Hold a plastic-cased inductive sensor on a swinging gripper jaw, without play and without crushing it. With the jaw's pivot as datum (x forward, y outward, z up from the jaw's flat side face), the sensor fills x = 15.8 to 34.8, y = 2.3 to 7.8 and z = 0 to 5.5 mm, and rests on the jaw at y = 2.3. Its two long edges at y = 7.8 are rounded to a radius of 0.5 mm. An M3 screw with a 7.5 mm collar enters that side face at (19, -0.2). The sensor detects steel near its front end, so metal must stay behind x = 28.5. The jaw slams open and shut every few seconds beside a warm mould, and a fitter must be able to change the sensor with one screwdriver; 1,500 a year.

A spring clip takes up the tolerance of a plastic case, which a rigid cap can't do. It is laser cut from 0.5 mm stainless strip and bent twice over a mandrel.

The foot lies on the jaw's side face, a wall rises behind the sensor, and a flange returns over its far side. The clip is 5.7 mm wide inside at the second bend, so it clears the 5.5 mm case there, and the flange leans in 8.5 degrees so that only its edge presses. At 5 degrees that edge would stand 5.45 mm above the foot and spring only 0.05 mm on the case, and a case 0.1 mm under size would be loose. At 8.5 degrees it stands 5.28 mm above the foot before the clip is fitted, which gives 0.2 mm of spring, and still 0.1 mm on that small case. The strip is half-hard, so that it doesn't take a set.

The screw hole is a slot of 4.2 x 3.4 mm. The fitter pushes the clip home against the sensor before tightening, which leaves no gap at its back. The strip ends at x = 28.3, clear of the sensing end. The foot also has a 2.5 mm hole over the sensor, and the flange a round scallop.

The model, in CadQuery:

```python
"""Sensor bracket. In the sensor jaw's x and y; z = 0 is the face that lies on the jaw."""

from math import cos, radians, sin
import cadquery as cq

JAW_T = 5.7
RECESS_X, RECESS_Y = (15.7, 34.9), 2.3  # locates the sensor
SCREW = (19, -0.2)
SENSOR_W = 5.5
BRACKET_T, BRACKET_R, BRACKET_X = 0.5, 0.5, (16, 28.3)
FLANGE_ROOM, FLANGE_LEAN = 0.2, 8.5  # the flange clears the sensor at its bend and leans in, so that only its edge presses; drawn free, it springs 0.2 when fitted
FOOT_Y, FOOT_FILLET, FOOT_HOLE_D, SIGHT_HOLE_D = -3.7, 1.5, 3.4, 2.5  # the foot lies on the jaw's side face
FOOT_SLOT_L = 4.2  # lets the bracket be pushed home on the sensor before the screw is tightened
FLANGE_Y, FLANGE_CHAMFER, SCALLOP, SCALLOP_R = 4.5, 1, (24.1, 4), 2.5


def turned(point, angle, origin=(0, 0)):
    """A point turned by an angle and shifted to an origin."""
    c, s = cos(radians(angle)), sin(radians(angle))
    return origin[0] + point[0] * c - point[1] * s, origin[1] + point[0] * s + point[1] * c


SENSOR_CENTRE = (sum(RECESS_X) / 2, RECESS_Y + SENSOR_W / 2, (SENSOR_W - JAW_T) / 2)
BRACKET_WALL_Y, BRACKET_GAP = RECESS_Y + SENSOR_W, SENSOR_W + FLANGE_ROOM
SIGHT_HOLE = (SCALLOP[0], SENSOR_CENTRE[1])

x0, x1 = BRACKET_X
bend, radii = (BRACKET_WALL_Y - BRACKET_R, BRACKET_GAP - BRACKET_R), (BRACKET_R, BRACKET_R + BRACKET_T)
inner, outer = [turned((0, r), FLANGE_LEAN, bend) for r in radii]  # where the bend runs into the flange
lower, upper = [turned((FLANGE_Y - bend[0], r), FLANGE_LEAN, bend) for r in radii]
flange = cq.Plane(origin=(0, *bend), xDir=(1, 0, 0), normal=(0, *turned((0, 1), FLANGE_LEAN)))

bracket = (
    cq.Workplane("YZ", origin=(x0, 0, 0))
    .moveTo(FOOT_Y, -BRACKET_T)
    .lineTo(bend[0], -BRACKET_T)
    .tangentArcPoint((BRACKET_WALL_Y + BRACKET_T, BRACKET_R), relative=False)
    .lineTo(BRACKET_WALL_Y + BRACKET_T, bend[1])
    .tangentArcPoint(outer, relative=False)
    .lineTo(*upper)
    .lineTo(*lower)
    .lineTo(*inner)
    .tangentArcPoint((BRACKET_WALL_Y, bend[1]), relative=False)
    .lineTo(BRACKET_WALL_Y, BRACKET_R)
    .tangentArcPoint((bend[0], 0), relative=False)
    .lineTo(FOOT_Y, 0)
    .close()
    .extrude(x1 - x0)
)
bracket = bracket.edges("|Z and <Y").fillet(FOOT_FILLET)
bracket = bracket.edges(cq.selectors.ParallelDirSelector(flange.zDir)).chamfer(FLANGE_CHAMFER)

scallop = (
    cq.Workplane(flange)
    .workplane(offset=BRACKET_R)
    .moveTo(SCALLOP[0], SCALLOP[1] - bend[0])
    .circle(SCALLOP_R)
    .extrude(BRACKET_T)
)
foot_slot = cq.Workplane("XY").pushPoints([SCREW]).slot2D(FOOT_SLOT_L, FOOT_HOLE_D, 90).extrude(-BRACKET_T)
sight_hole = cq.Workplane("XY").pushPoints([SIGHT_HOLE]).circle(SIGHT_HOLE_D / 2).extrude(-BRACKET_T)

result = bracket.cut(scallop).cut(foot_slot).cut(sight_hole)
```
